Around the jaws of a hand-lever sheet metal shrinker goes a removable guide, fixed to a 42 mm wide iron frame with an upright face above a ledge; measure from the corner where they meet. It guides a jaw stack 42 mm wide that reaches 26.3 mm forward and 67 mm up, and is screwed to the lowest block by an M4 screw each side, 13.15 mm forward and 6.5 mm up, where a tapered tongue stands out to 23.45 mm from the centre plane; from 39 mm up, a 1.8 mm wire starts at the same depth, out to 23 mm, and leans 6.5° rearward. Strip must pass between the jaws from side to side, 32 to 35 mm up, and the owner must free the unit by only loosening M4 thumb screws, 8 mm behind the face and 6.5 and 57.5 mm up on both sides. The working load bypasses it; 3,000 a year, in damp, oily workshops.

With only guiding to do, 1.5 mm stainless 304 sheet is enough, and it needs no coat that sliding jaws would scrape. It is a U, 42 mm wide inside and 64 mm high, that wraps the stack and laps 14.5 mm over the frame.

A rib 2.5 mm deep runs up each side. One bend feature serves twice: the block's tongue fills it at the bottom and backs the screw, and the wire runs in it higher up.

Slots 5.5 mm wide, open at the rear edge, let the cover slide off past loosened thumb screws. A 7 mm high mouth runs across the front and along both sides to 3.5 mm behind the frame's face, so strip passes right through.

The blank is laser cut and the ribs are bent first, then the U. The mouth and the rib's screw holes lie across bends, so they are cut after bending to stay true.

CAD program (FreeCAD, mm):

```python
"""Cover. x runs rearward and y up: the frame's face is at x = 25.5, its ledge at y = -32, its centre plane at z = 0."""

from math import cos, radians, tan

import FreeCAD as App
import Part
from FreeCAD import Vector

WIDTH = 42
THROAT = 25.5
SHEET, BEND_R, COVER_H, COVER_END = 1.5, 1.5, 64, 40
RIB_H, RIB_R, RIB_ANGLE = 2.5, 3, 25
MOUTH, MOUTH_END = 7, 29
THUMB_PITCH = 51
SLOT_W = 5.5
SCREW_HOLE = 4.5
DEPTH = 25.8
DEPTH_PLAY = 0.25
JAW_X = THROAT - DEPTH_PLAY - DEPTH / 2
LOWER_DEPTH = DEPTH + 2 * DEPTH_PLAY
COVER_FRONT = THROAT - LOWER_DEPTH


def fillet_upright(block, xs, radius):
    """Round the edges of block that run along y at the given x positions."""
    edges = [
        e
        for e in block.Edges
        if abs(e.CenterOfMass.y) < 1e-4 and any(abs(e.CenterOfMass.x - x) < 1e-4 for x in xs)
    ]
    return block.makeFillet(radius, edges)


def cover_block(skin):
    """The inside of the cover as a solid block with a rib on either side, grown by skin at its front and sides only."""
    front, half, flank = COVER_FRONT - skin, WIDTH / 2 + skin, radians(RIB_ANGLE)
    peak = RIB_H + (RIB_R + skin) * (1 / cos(flank) - 1)
    foot = peak / tan(flank)
    side = [(front, half), (JAW_X - foot, half), (JAW_X, half + peak), (JAW_X + foot, half), (COVER_END, half)]
    outline = side + [(x, -z) for x, z in reversed(side)] + side[:1]
    profile = Part.makePolygon([Vector(x, -COVER_H / 2, z) for x, z in outline])
    block = Part.Face(profile).extrude(Vector(0, COVER_H, 0))
    block = fillet_upright(block, [JAW_X - foot, JAW_X + foot], BEND_R + SHEET - skin)
    block = fillet_upright(block, [JAW_X], RIB_R + skin)
    return fillet_upright(block, [front], BEND_R + skin)


def thumb_slot(y):
    """A slot at height y, round at the throat and open to the rear."""
    r, end = SLOT_W / 2, 2 * COVER_END - THROAT
    top_rear, top_front = Vector(end, y + r, -WIDTH), Vector(THROAT + r, y + r, -WIDTH)
    low_front, low_rear = Vector(THROAT + r, y - r, -WIDTH), Vector(end, y - r, -WIDTH)
    outline = Part.Wire([
        Part.LineSegment(top_rear, top_front).toShape(),
        Part.Arc(top_front, Vector(THROAT, y, -WIDTH), low_front).toShape(),
        Part.LineSegment(low_front, low_rear).toShape(),
        Part.LineSegment(low_rear, top_rear).toShape(),
    ])
    return Part.Face(outline).extrude(Vector(0, 0, 2 * WIDTH))


openings = [
    Part.makeBox(2 * MOUTH_END, MOUTH, 2 * WIDTH, Vector(-MOUTH_END, -MOUTH / 2, -WIDTH)),
    thumb_slot(THUMB_PITCH / 2),
    thumb_slot(-THUMB_PITCH / 2),
    Part.makeCylinder(SCREW_HOLE / 2, 2 * WIDTH, Vector(JAW_X, -THUMB_PITCH / 2, -WIDTH)),
]

result = cover_block(SHEET).cut(cover_block(0))
for opening in openings:
    result = result.cut(opening)

Part.show(result)
```
